- Fixed axle for two plastic gears in a mini servo.
- Datum: floor of the lower socket, z up.
- Lower socket: in a nylon moulding, mouth at z 2.9; the pin must stay in it unaided.
- Upper socket: in a removable nylon cover, z 13.0–16.2; the pin must slip in.
- Light gear at z 2.95–6.3. Its tooth roots lie on Ø2.28 and need at least 0.35 mm of wall round the bore.
- Loaded gear at z 6.35–12.95: 141 N sideways at stall, spread along its bore, reversing with the steering.
- The gears turn at up to 3,300 rpm, greased, with 0.02 mm of play.
- Volume: 20,000 a year.

Bending sets the diameter. With 141 N spread over the loaded gear and 10.1 mm between sockets, the moment is about 213 N mm. At 1.5 mm that makes 213 / 0.331 = 640 MPa. A 1.2 mm pin would see about 1,250 MPa, too much for a reversing load. A 1.6 mm pin would leave only 0.33 mm of wall in the small gear.

The stress calls for hardened bearing steel, which also gives the gears a hard surface to run on. The pin is cut to length, hardened and ground. One plain diameter serves both ends: the sockets make the press and the slip fit.

At 16 mm long it fills the lower socket and enters the cover by 3 mm, with 0.2 mm left above. Chamfers of 0.15 mm at both ends guide it in.

The model, in FreeCAD:

```python
"""Middle pin."""

import FreeCAD as App
import Part
from FreeCAD import Vector

SMALL_LEAD_IN = 0.15
MIDDLE_PIN_D = 1.5
MIDDLE_PIN_L = 16
d = MIDDLE_PIN_D
length = MIDDLE_PIN_L

pin = Part.makeCylinder(d / 2, length)
rims = [e for e in pin.Edges if isinstance(e.Curve, Part.Circle)]
result = pin.makeChamfer(SMALL_LEAD_IN, rims)

Part.show(result)
```
